Thumb pad for the button of a repeat dispenser, pressed thousands of times in a working week. It closes a ring-shaped button rim. The datum is the rim's top face.

- Rim: 19.7 mm outside, with a bore 16.8 mm across that goes 2.8 mm down. Its 36 grip flutes run out through the top face, where they cut in to 18.8 mm across.
- A hub, 13.4 mm across, stands inside the bore up to 2 mm below the datum.
- Two snap fingers rise through the hub to 0.15 mm below the datum, within 12.3 mm of diameter. They must stay free to bend.
- The thumb pushes straight down, with up to 60 N.
- Comfortable under a gloved thumb, with no edge to catch. It need never come off again.
- 10,000 a year.

Since the pad never has to come off, I cement it in: ABS, moulded, with a ring-shaped plug 16.74 mm across in the 16.8 mm bore. The 0.06 mm left over is room for cement. The plug is 2.5 mm deep, so it stops 0.3 mm short of the bore's end and the pad's own flange takes the thumb's push on the rim.

The ring is about 1.2 mm thick and clears the hub inside it. Between hub and pad the underside is hollowed, by 0.8 mm at the centre, which leaves the snap fingers free.

On top is a low dome, 2.5 mm high in the middle, running down in one smooth curve to the edge. At 19.2 mm across it sits just inside the rim between the flutes. Over the end of each flute it stands out by 0.2 mm, across a gap 0.8 mm wide, which is too narrow for a gloved fingertip to get under. The dome comes from a polished cavity and the plug from the core.

CAD program (CadQuery, mm):

```python
"""Button top."""

import math

import cadquery as cq

BUTTON_BORE_R = 8.4
TOP_R = 9.6
TOP_HEIGHT = 2.5

plug = BUTTON_BORE_R - 0.03

# The crown is level at the axis and falls to (7.5, 2.1)
crown_r = (7.5**2 + (TOP_HEIGHT - 2.1) ** 2) / (2 * (TOP_HEIGHT - 2.1))
half_angle = math.asin(7.5 / crown_r) / 2
crown_mid = (
    crown_r * math.sin(half_angle),
    TOP_HEIGHT - crown_r * (1 - math.cos(half_angle)),
)

result = (
    cq.Workplane("XZ")
    .moveTo(0, TOP_HEIGHT)
    .threePointArc(crown_mid, (7.5, 2.1))
    .tangentArcPoint((TOP_R, 0), relative=False)
    .lineTo(plug, 0)
    .lineTo(plug, -2)
    .lineTo(plug - 0.3, -2.5)
    .lineTo(7.2, -2.5)
    .lineTo(7, 0.4)
    .lineTo(0, 0.8)
    .close()
    .revolve(360, (0, 0, 0), (0, 1, 0))
)
```
